A robot's 17 kg battery slides out to the rear like a drawer. The door is the drawer's front: it closes the body and is what the technician pulls.

Heights are from the battery's underside, widths from its centre line, in mm.
- Opening in the 1.5 mm outer shell: 343 x 209, corners R6.5, centred at height 95. The door should lie flush in it.
- A steel wall behind the shell has M4 threads at ±162, heights 35 and 155.
- The battery's face is level with the wall and has M5 threads at ±135, same heights.
- The battery has a finger recess behind the door, 106 wide, from height 12 to 58.
- Its connector pulls back at height 15, 104 to the right of the centre line as seen from the rear. The bay guides the battery's sides over a length of 100, with 1 of play on each side.
- Dry indoor use; 500 a year.

Wall and battery present one flat plane, and the shell is 1.5 mm thick. A flat sheet of 1.5 mm DC01, laser-cut and painted, is therefore flush without a single bend. It measures 342 x 208 mm, which leaves a 0.5 mm gap all round.

The handle is a slot of 100 x 28 mm in front of the finger recess, so nothing sticks out. Its middle is at height 27, but the fingers hook up behind its top edge at height 41, 26 mm above the connector. A firm pull still hardly tips the battery: its weight of 167 N, acting some 70 mm from its rear edge, holds it down up to a pull of about 400 N. Sideways the connector lies 104 mm from the slot's middle, so the battery twists until its sides touch the bay; 2 mm of play over 100 mm keeps the plug within about 1° of straight. The slot's corners are rounded to 10 mm. Left square, as the laser cuts them, its edges could cut the fingers that pull on them, so they are rounded to 0.5 mm on both faces before painting.

Four M5 screws fix the door to the battery for good, and four M4 screws lock the drawer to the wall. The technician undoes only those. The holes are 6 and 5 mm, 1 mm larger than the screws, because the battery's position in its bay varies a little and the door must still centre in the shell.

The model, in build123d:

```python
"""Battery door, seen from the rear: x points right from the centre line, y is the height above the floor, with the battery's underside at y = 97, and z points out from the sheet's back."""

from build123d import *

def quad(u, v, centre=(0, 0)):
    return [(centre[0] + a * u, centre[1] + b * v) for b in (-1, 1) for a in (-1, 1)]


CLEAR = {3: 3.4, 4: 4.5, 5: 5.5, 6: 6.6, 8: 9.0, 12: 13.5}
SKIN_T = 1.5
DOOR_Z = 192
DOOR_SIZE = (342, 208)
DOOR_R = 6
DOOR_SCREWS, BATTERY_SCREWS, GRIP, GRIP_SIZE = quad(162, 60, (0, DOOR_Z)), quad(135, 60, (0, DOOR_Z)), (0, 124), (100, 28)  # the grip is low, so that a pull doesn't tip the battery
GRIP_EDGE = 0.5  # rounding of the slot's edges, so that they don't cut the fingers
TOPSIDE = (Align.CENTER, Align.CENTER, Align.MAX)


def windows(plane, spots, size, radius=0):
    with BuildSketch(plane) as sketch:
        with Locations(*spots):
            RectangleRounded(*size, radius) if radius else Rectangle(*size)
    return sketch.sketch


def discs(plane, spots, diameter):
    with BuildSketch(plane) as sketch:
        with Locations(*spots):
            Circle(diameter / 2)
    return sketch.sketch


def level(z):
    return Plane.XY.offset(z)


def cut(sketch, depth):
    extrude(sketch, amount=-depth, mode=Mode.SUBTRACT)


def holes(plane, spots, diameter, depth, edge=0):
    """Holes down from plane; edge chamfers or countersinks their mouths."""
    cut(discs(plane, spots, diameter), depth)
    if edge:
        with Locations(*[plane.location * Pos(*s) for s in spots]):
            Cone(diameter / 2, diameter / 2 + edge, edge, align=TOPSIDE, mode=Mode.SUBTRACT)


top = level(SKIN_T)
with BuildPart() as part:
    extrude(windows(Plane.XY, [(0, DOOR_Z)], DOOR_SIZE, DOOR_R), amount=SKIN_T)
    cut(windows(top, [GRIP], GRIP_SIZE, 10), SKIN_T)
    fillet([edge for face in part.faces().filter_by(Axis.Z) for edge in face.inner_wires()[0].edges()], GRIP_EDGE)  # both faces; the slot is their only opening so far
    holes(top, DOOR_SCREWS, CLEAR[4] + 0.5, SKIN_T)
    holes(top, BATTERY_SCREWS, CLEAR[5] + 0.5, SKIN_T)

result = part.part
```
